Two of these go into every pipette, so 100,000 a year. Each carries the count from one number ring to the next, and holds the next ring still between carries.

It turns on a fixed steel axle, 1.5 mm in diameter and 9.8 mm from the rings' axis. Heights are from its lower face:
- The driven ring has 20 teeth between −0.2 and 0.9.
- The driving ring has two teeth of the same kind, side by side, between 1.1 and 3.2. From 2.2 to 3.2 it also has a plain drum of 7.4 mm radius, open only between those two teeth. Above that the drum continues.
- The next part on the axle starts at 6.2.

Ring teeth are module 0.7, 20°, shift −0.35. The rings are nylon. One carry must move the driven ring by two teeth. Loads are a few N mm, by hand, and it runs without oil.

A centre distance of 9.8 mm at module 0.7 makes 28 teeth in all, so the pinion has eight. I mould it in acetal, which runs dry on both steel and nylon.

All eight teeth stand 2 mm high. They mesh with the driven ring and with the two carry teeth, and end 0.2 mm below the plain drum. Every second tooth goes on to 3 mm. Two of these long teeth straddle the drum and ride on it, so the pinion cannot turn until the opening comes round. Four long teeth are 90° apart, which is exactly one carry.

A shift of +0.35 matches the rings and strengthens the roots of so small a gear. The teeth are thinned for backlash. The bore is 1.6 mm, for free running on the axle. A slim hub of 1.7 mm radius continues to 6.2 mm as the spacer for the next part, and clears the drum by 0.7 mm.

The model, in build123d:

```python
"""Pinion. Eight teeth; every second one is longer and locks on the drum above."""

from math import acos, cos, degrees, pi, radians, sin, tan
from build123d import *

UP = (Align.CENTER, Align.CENTER, Align.MIN)
MODULE = 0.7
PINION_TEETH = 8
SHIFT = 0.35
BACKLASH = 0.08
AXLE_D = 1.5
PINION_R = 3.62
TEETH_H = 1.2
CARRY_H = 1.2
LOCK_H = 1
BAND = 2.8
RING_PITCH = CARRY_H + LOCK_H + BAND + TEETH_H


def polar(r, angle):
    return r * cos(radians(angle)), r * sin(radians(angle))


def tooth(count, shift, root, tip):
    """An involute tooth along X, at 20 degrees pressure angle."""
    base = MODULE * count / 2 * cos(radians(20))
    involute = lambda r: tan(acos(base / r)) - acos(base / r)
    half = (pi / 2 + 2 * shift * tan(radians(20)) - BACKLASH / MODULE) / count + involute(MODULE * count / 2)
    flank = [polar(r, degrees(half - involute(r))) for r in (base, (2 * base + tip) / 3, tip)]
    foot = polar(root - 0.2, degrees(half))
    with BuildSketch() as sketch:
        with BuildLine():
            Line(foot, flank[0])
            ThreePointArc(*flank)
            mirror(about=Plane.XZ)
            for x, y in (foot, flank[2]):
                Line((x, y), (x, -y))
        make_face()
    return sketch.sketch


root, short = 2.2, TEETH_H + CARRY_H - 0.4
cog = tooth(PINION_TEETH, SHIFT, root, PINION_R)
with BuildPart() as pinion:
    for start, height in ((0, short), (45, short + LOCK_H)):
        with BuildSketch():
            Circle(root)
            with PolarLocations(0, PINION_TEETH // 2, start):
                add(cog)
        extrude(amount=height)
    Cylinder(1.7, RING_PITCH, align=UP)
    Cylinder(AXLE_D / 2 + 0.05, RING_PITCH, align=UP, mode=Mode.SUBTRACT)

result = pinion.part
```
